The body of a subsea gripper is both its hydraulic cylinder and the frame for two jaws; 12 are made a year. The datum is the arm's tool face, with z forward. That face has M8 threads at 0° and every 60° on an 80 mm circle, an 8 mm dowel at 210° on it, and 210 bar oil at −30° and 90°, 38 mm out. A spigot and plug of 45 mm fill the first 10 mm of the cylinder. The piston has an 18 mm rod, is 13 mm thick and starts at z = 10.5 mm; after 23 mm of stroke the body must stop it. Links turn on 10 mm steel pins at x = ±36, z = 76 mm and x = ±54, z = 57 mm; the outer links are 25.6 mm wide, and the inner ones run outside the body at ±21.2 mm. The piston pulls 28 kN. Two rings of 116 mm bore, together 15 mm thick, sit round the rear. Sea water reaches all of it.

One piece has to hold pressure and keep four pivots in line with the cylinder. I machine it from grade 2 titanium, which needs no coating in sea water, so the honed bore and seal grooves stay as cut.

The bore is 45 mm, to suit the plug, and 46.4 mm deep, so its end stops the piston with the jaws wide open. The remaining 12.6 mm of front wall holds the rod's guide ring and seal. The least metal beside the bore is 7.5 mm, where the outer links' pockets pass its front end: 21 × 22.5 / 7.5 = 63 MPa.

In front, the body narrows to lugs 42 mm wide with a 26 mm slot for the outer links. That leaves two 8 mm cheeks, each bored 12 mm for lined bushes, because steel pins would gall in bare titanium.

The six M8 screws bear on a 25 mm flange and are reached from the front through counterbores. One oilway enters behind the piston, at 10 mm, the other ahead of it, at 44 mm.

The model, in CadQuery:

```python
"""Gripper body."""

import math
import cadquery as cq


def polar(radius, degrees, centre=(0, 0)):
    return centre[0] + radius * math.cos(math.radians(degrees)), centre[1] + radius * math.sin(math.radians(degrees))


def circle_of(count, diameter, first=0):
    return [polar(diameter / 2, first + 360 * k / count) for k in range(count)]


LEAD = 0.6
PITCH = {3: 0.5, 4: 0.7, 5: 0.8, 6: 1, 8: 1.25, 10: 1.5, 12: 1.75, 16: 1.5, 18: 1.5, 22: 1.5, 24: 1.5}
CLEARANCE = {3: 3.4, 4: 4.5, 5: 5.5, 6: 6.6, 8: 8.5, 10: 10.5}
CAP_HEAD = {3: 5.5, 4: 7, 5: 8.5, 6: 10, 8: 13, 10: 16}  # ISO 4762
OILWAY = 4
GUIDE_RING, GUIDE_PLAY = (4, 1.5), 0.3  # width and thickness; it holds the metal beside it clear by so much on the diameter
HUB_PORTS = (-30, 90)
HUB_SPIGOT = 3
PLUG_HEAD = 7
TOOL_SCREWS = circle_of(6, 80)
TOOL_DOWEL = polar(40, 210)
TOOL_OILWAY_R = 36
RING_D, RING_SEAT, CLAMP_RING, RED_RING, BODY_FLANGE, BODY_BOSS, BODY_FRONT = 128, 116, 7, 8, 25, 92, 59
GRIP_BORE = 45
GRIP_ROD = 18
GRIP_PISTON = 13
GRIP_INLETS = (10, 44)
INNER_PIVOT, LINK_STAGGER, LINK_LENGTH = (36, 76), (18, -19), 70
OUTER_PIVOT = (INNER_PIVOT[0] + LINK_STAGGER[0], INNER_PIVOT[1] + LINK_STAGGER[1])
LEVER = 20
LEVER_PHASE = 15
DRIVE_LINK = 28
CROSSHEAD_PIN = 21
LUG_HALF = 21
OUTER_HALF = 12.8
OUTER_R = 11
SIDE_PLAY = 0.2
JAW_FACE = 32
JAW_OPENING = 140
JAW_BUSH = (12, 8)


def link_angle(opening):
    return math.degrees(math.asin((opening / 2 + JAW_FACE - INNER_PIVOT[0]) / LINK_LENGTH))


def lever_end(angle):
    return polar(LEVER, 180 + LEVER_PHASE - angle, INNER_PIVOT)


def crosshead_z(angle):
    x, z = lever_end(angle)
    return z + math.sqrt(DRIVE_LINK ** 2 - (x - CROSSHEAD_PIN) ** 2)


GRIP_REACH = round(crosshead_z(link_angle(0)) - HUB_SPIGOT - PLUG_HEAD - 0.5, 1)  # the piston's back to the crosshead's pins
GRIP_BORE_END = round(crosshead_z(link_angle(JAW_OPENING)) - GRIP_REACH + GRIP_PISTON + 0.05, 1)  # stops the piston with the jaws wide open


def outline(workplane, corners):
    """A closed wire, anticlockwise through sharp corners (x, y) and round arcs (centre x, centre y, radius); a hollow arc has a negative radius."""
    rounds = [(c[0], c[1], c[2] if len(c) > 2 else 0) for c in corners]
    straights = []
    for (ax, ay, ra), (bx, by, rb) in zip(rounds, rounds[1:] + rounds[:1]):
        way = math.atan2(by - ay, bx - ax) + math.asin((ra - rb) / math.hypot(bx - ax, by - ay))
        out = math.sin(way), -math.cos(way)
        straights.append(((ax + out[0] * ra, ay + out[1] * ra), (bx + out[0] * rb, by + out[1] * rb)))
    wire = workplane.moveTo(*straights[0][0])
    for (_, end), (onward, _) in zip(straights, straights[1:] + straights[:1]):
        wire = wire.lineTo(*end)
        if math.dist(end, onward) > 1e-6:
            wire = wire.tangentArcPoint(onward, relative=False)
    return wire.close()


def half_section(profile):
    """(radius, z) round a turned piece, from its corners (diameter, z) or (diameter, z, chamfer)."""
    corners, points = [cq.Vector(c[0] / 2, c[1]) for c in profile], []
    for k, corner in enumerate(corners):
        neighbours = corners[k - 1], corners[(k + 1) % len(corners)]
        points += [corner + (n - corner).normalized() * profile[k][2] for n in neighbours] if len(profile[k]) > 2 else [corner]
    return [(p.x, p.y) for p in points]


def turned(profile):
    return cq.Workplane("XZ").polyline(half_section(profile)).close().revolve(360, (0, 0, 0), (0, 1, 0))


def groove(diameter, bottom, start, end):
    return [(diameter, start), (bottom, start), (bottom, end), (diameter, end)]


def bore(plane, steps):
    """The cutter for a stepped hole of (diameter, depth) under the plane."""
    cutter = turned([(0, -steps[-1][1]), *[(d, -depth) for d, depth in reversed(steps)], (0, -steps[0][1])])
    return cq.Workplane(obj=cutter.val().moved(cq.Location(plane)))


def tap_drill(d):
    return round((d - PITCH[d]) * 10 + 0.01) / 10


def thread_steps(d, depth):
    return [(d, 0), (d, depth), (tap_drill(d), depth), (tap_drill(d), depth + round(2 * PITCH[d], 1))]


def plugged_oilway(plane, depth):
    steps = thread_steps(6, 7)
    return bore(plane, [*steps, (OILWAY, steps[-1][1]), (OILWAY, depth)])


ROD_GUIDE = GRIP_BORE_END + 1.3
ROD_SEAL = BODY_FRONT - 4
GRIPPER_BLANK = [(GRIP_BORE, 0, LEAD), (RING_SEAT - 0.1, 0, LEAD), (RING_SEAT - 0.1, CLAMP_RING + RED_RING), (RING_D, CLAMP_RING + RED_RING, LEAD), (RING_D, BODY_FLANGE + 2),
                 (140, 50), (140, INNER_PIVOT[1] + 11), (44, INNER_PIVOT[1] + 11), (44, BODY_FRONT), (GRIP_ROD + GUIDE_PLAY, BODY_FRONT, 0.4),
                 *groove(GRIP_ROD + GUIDE_PLAY, GRIP_ROD + 6, ROD_SEAL + 2, ROD_SEAL - 2),
                 *groove(GRIP_ROD + GUIDE_PLAY, GRIP_ROD + 2 * GUIDE_RING[1], ROD_GUIDE + GUIDE_RING[0], ROD_GUIDE), (GRIP_ROD + GUIDE_PLAY, GRIP_BORE_END), (GRIP_BORE, GRIP_BORE_END)]

blend, reach = 8.5, RING_D / 2 + 8
x = math.sqrt((BODY_BOSS / 2 + blend) ** 2 - (LUG_HALF + blend) ** 2) + 0.01
half = [(x, -LUG_HALF - blend, -blend), (reach, -LUG_HALF), (reach, LUG_HALF), (x, LUG_HALF + blend, -blend), (0, 0, BODY_BOSS / 2)]
lug = outline(
    cq.Workplane("XZ"),
    [(INNER_PIVOT[0] - 9, BODY_FLANGE), (OUTER_PIVOT[0] + 12, BODY_FLANGE), (*OUTER_PIVOT, 12), (INNER_PIVOT[0] + 1, INNER_PIVOT[1], 10)],
).extrude(LUG_HALF, both=True)
fork = OUTER_HALF + SIDE_PLAY

body = (
    outline(cq.Workplane("XY", origin=(0, 0, BODY_FLANGE)), half + [(-c[0], -c[1], *c[2:]) for c in half])
    .extrude(BODY_FRONT - BODY_FLANGE)
    .intersect(cq.Workplane("XY").box(2 * OUTER_PIVOT[0], RING_D, 200))
    .union(cq.Workplane("XY", origin=(0, 0, -1)).circle(reach).extrude(BODY_FLANGE + 1))
    .union(lug)
    .union(lug.mirror("YZ"))
    .intersect(turned(GRIPPER_BLANK))
)

body = body.cut(
    cq.Workplane("XY", origin=(0, 0, BODY_FRONT)).box(2 * reach, 2 * fork, 90 - BODY_FRONT, centered=(True, True, False))
)
pocket_floor = OUTER_PIVOT[1] - OUTER_R - 5
for side in (-1, 1):
    body = body.cut(
        cq.Workplane("XY", origin=(side * 60, 0, pocket_floor))
        .box(60, 2 * fork, BODY_FRONT - pocket_floor, centered=(True, True, False))
        .edges("|Z")
        .fillet(6.5)
    )
    body = body.cut(
        cq.Workplane("XZ")
        .pushPoints([(side * px, pz) for px, pz in (INNER_PIVOT, OUTER_PIVOT)])
        .circle(JAW_BUSH[0] / 2)
        .extrude(RING_D / 2, both=True)
    )

body = (
    body.copyWorkplane(cq.Workplane("XY", origin=(0, 0, BODY_FRONT)))
    .pushPoints(TOOL_SCREWS)
    .cboreHole(CLEARANCE[8], CAP_HEAD[8] + 1, BODY_FRONT - BODY_FLANGE, BODY_FRONT)
)
for u, v in TOOL_SCREWS:
    if abs(v) > LUG_HALF:
        body = body.cut(
            cq.Workplane("XY", origin=(1.5 * u, 1.5 * v, BODY_FLANGE))
            .slot2D(math.hypot(u, v) + CAP_HEAD[8] + 1, CAP_HEAD[8] + 1, math.degrees(math.atan2(v, u)))
            .extrude(BODY_FRONT - BODY_FLANGE)
        )

# A fitted hole with its lead-in.
body = body.cut(bore(cq.Plane((*TOOL_DOWEL, 0), (1, 0, 0), (0, 0, -1)), [(8 + 2 * LEAD, 0), (8, LEAD), (8, 8)]))

for angle, inlet, outside in zip(HUB_PORTS, GRIP_INLETS, (RING_SEAT, BODY_BOSS)):
    outward = cq.Plane((*polar(outside / 2, angle), inlet), (0, 0, 1), (*polar(1, angle), 0))
    body = (
        body.cut(cq.Workplane("XY").center(*polar(TOOL_OILWAY_R, angle)).circle(12 / 2).extrude(1.15))
        .cut(cq.Workplane("XY").center(*polar(TOOL_OILWAY_R - 2, angle)).circle(4.2 / 2).extrude(inlet + 1.5))
        .cut(plugged_oilway(outward, (outside - GRIP_BORE) / 2 + 0.5))
    )

result = body
```
